- Brings the light of four battery-level lamps to the top of a drone's shell.
- Datum: x from the mid-plane, y towards the tail, z from the ground.
- The lamps shine up through 2.2 mm holes in the battery's flat top at z = 101, at x = 0 and y = -5, 2.6, 10.2 and 17.8.
- Above each hole the shell has a slot, 1.6 wide and 6 long. The shell is 1.5 mm thick; its inside is an egg with half-axes 48 x 82.5 x 48 about (0, 0, 64).
- Shell and guide lift off together, straight up, whenever the battery is changed; nothing may catch.
- The slots should look dark when the lamps are off.
- 30,000 a year.

About 10 mm of air lies between the battery's top and the shell, and light spreading over that distance would blur four lamps into one glow. So each lamp gets its own pipe: a round peg that starts 2.6 mm thick at the shell and tapers by 2° a side to 0.4 mm above the battery. The taper is mould draft, and the gap lets the shell lift off freely.

One plate, 6 mm wide and about 1.2 mm thick, joins the four pegs, so there is a single piece to place and bond under the shell. On top of it, four bars of 1.4 x 5.8 mm fill the slots with 0.1 mm of play all round and end 0.1 mm below the outer surface.

Polycarbonate is clear and tough, and a grey tint keeps the slots dark until a lamp is lit. Some light can leak sideways through the common plate; I accept that for the simpler assembly.

The part in FreeCAD (millimetres):

```python
"""Light guide."""

import math
import FreeCAD as App
import Part
from FreeCAD import Vector

FAR = 120  # beyond the body
GAP = 0.1  # at seams
WALL = 1.5
EGG_R, EGG_HALF, EGG_Z = 49.5, 84, 64
LIGHTS, LIGHT_Y, LIGHT_PITCH, LIGHT_L, LIGHT_W = 4, -5, 7.6, 6, 1.6
CASE_TOP = 101


def tan(degrees):
    return math.tan(math.radians(degrees))


def oblong(u0, u1, v0, v1, radius, start, end):
    """An upright block from start to end with rounded corners."""
    block = Part.makeBox(u1 - u0, v1 - v0, end - start, Vector(u0, v0, start))
    upright = [e for e in block.Edges if e.BoundBox.ZLength > (end - start) / 2]
    return block.makeFillet(radius, upright)


def centred(u, v, wide, long, radius, start, end):
    return oblong(u - wide / 2, u + wide / 2, v - long / 2, v + long / 2, radius, start, end)


def peg(u, v, d, start, end, draft):
    """A round pin from start down to end; it narrows by the draft on its way."""
    high = start - end
    return Part.makeCone(d / 2, d / 2 - high * tan(draft), high, Vector(u, v, start), Vector(0, 0, -1))


def crown(y, depth=0):
    """Height of the egg's back, or of a skin so deep inside it."""
    return EGG_Z + (EGG_R - depth) * math.sqrt(1 - (y / (EGG_HALF - depth)) ** 2)


def egg(depth=0):
    """The egg, or a skin so deep inside it; the joint of its face lies below."""
    r, half = EGG_R - depth, EGG_HALF - depth
    return Part.makeSphere(1).transformGeometry(App.Matrix(
        0, -r, 0, 0,
        0, 0, half, 0,
        -r, 0, 0, EGG_Z,
        0, 0, 0, 1))


def light_spots():
    return [LIGHT_Y + k * LIGHT_PITCH for k in range(LIGHTS)]


spots = light_spots()
guide = oblong(-3, 3, spots[0] - 5, spots[-1] + 5, 1, CASE_TOP, FAR).common(egg(WALL + 0.03)).cut(egg(WALL + 1.2))
for y in spots:
    light = centred(0, y, LIGHT_W - 0.2, LIGHT_L - 0.2, 0.4, CASE_TOP, FAR)
    guide = guide.fuse(light.common(egg(GAP)).cut(egg(WALL + 0.6))).removeSplitter()
    pipe = peg(0, y, 2.6, crown(y, WALL + 0.6), CASE_TOP + 0.4, 2)  # light pipe down to the battery's lamp
    guide = guide.fuse(pipe).removeSplitter()

result = guide
Part.show(result)
```
